- On a robot's forearm, a tube of 200 mm diameter turns in a cast housing. This part is the fixed pointer that shows when the tube stands at zero.
- Datum: the housing's end face at x = 0, with x running back over the housing and y across it; y = 0 is level with the tube's axis.
- The tube's mark is a 4 mm dimple at x = −12, y = 0 when at zero.
- The pointer's seat is a milled flat from x = 2 to 30 and y = −25 to 25, lying 24 mm outboard of the tube's surface.
- Two M4 threads, 7 mm deep, at x = 18, y = ±16.
- No load but knocks and cleaning; wet, dusty air.
- It must allow a small correction when the arm is first set.
- Yearly need: 400.

A pointer needs one sharp reference and a way to shift it slightly. I cut a plate of 24 × 46 mm from 3 mm mild steel, which stays inside the seat all round and is stiff enough to survive a knock. The edge toward the tube has a V-notch in its middle, 6 mm wide and 3.3 mm deep, with a root radius of 1 mm, so the eye can line the root up with the dimple. The notch stands 24 mm farther out than the tube's surface, so it must be sighted square to the seat: an eye 1° askew misreads by 0.4 mm, more than the play in the holes can shift.

The two holes are 4.5 mm for M4 screws. Their 0.25 mm of play either way lets the plate be moved until the notch agrees with the true zero, and then clamped. Laser cutting makes notch, holes and outline together, so the notch is true to the holes without a jig. The plate is tumbled to take off the burr, then zinc-plated against the wet.

The part in CadQuery (millimetres):

```python
"""Zero plate. Its origin is the middle of its underside, at x = 16, y = 0 on the seat; x runs as in the brief, and z outward."""

import cadquery as cq

PASS = {3: 3.4, 4: 4.5, 5: 5.5, 6: 6.6, 8: 9, 10: 11, 12: 13.5, 16: 17.5, 20: 22, 24: 26}  # ISO 273 medium
SHEET = 3
ZERO_PLATE = (24, 46)

ZERO_HOLES = [(2, -16), (2, 16)]

edge = -ZERO_PLATE[0] / 2
notch = cq.Workplane("XY").polyline([(edge, 3), (edge + 4, 0), (edge, -3)]).close().extrude(SHEET)

mark = (
    cq.Workplane("XY")
    .box(*ZERO_PLATE, SHEET, centered=(True, True, False))
    .edges("|Z")
    .fillet(2)
    .cut(notch)
    .edges(cq.selectors.NearestToPointSelector((edge + 4, 0, SHEET / 2)))
    .fillet(1)
    .faces(">Z")
    .workplane(origin=(0, 0, 0))
    .pushPoints(ZERO_HOLES)
    .hole(PASS[4])
)

result = mark
```
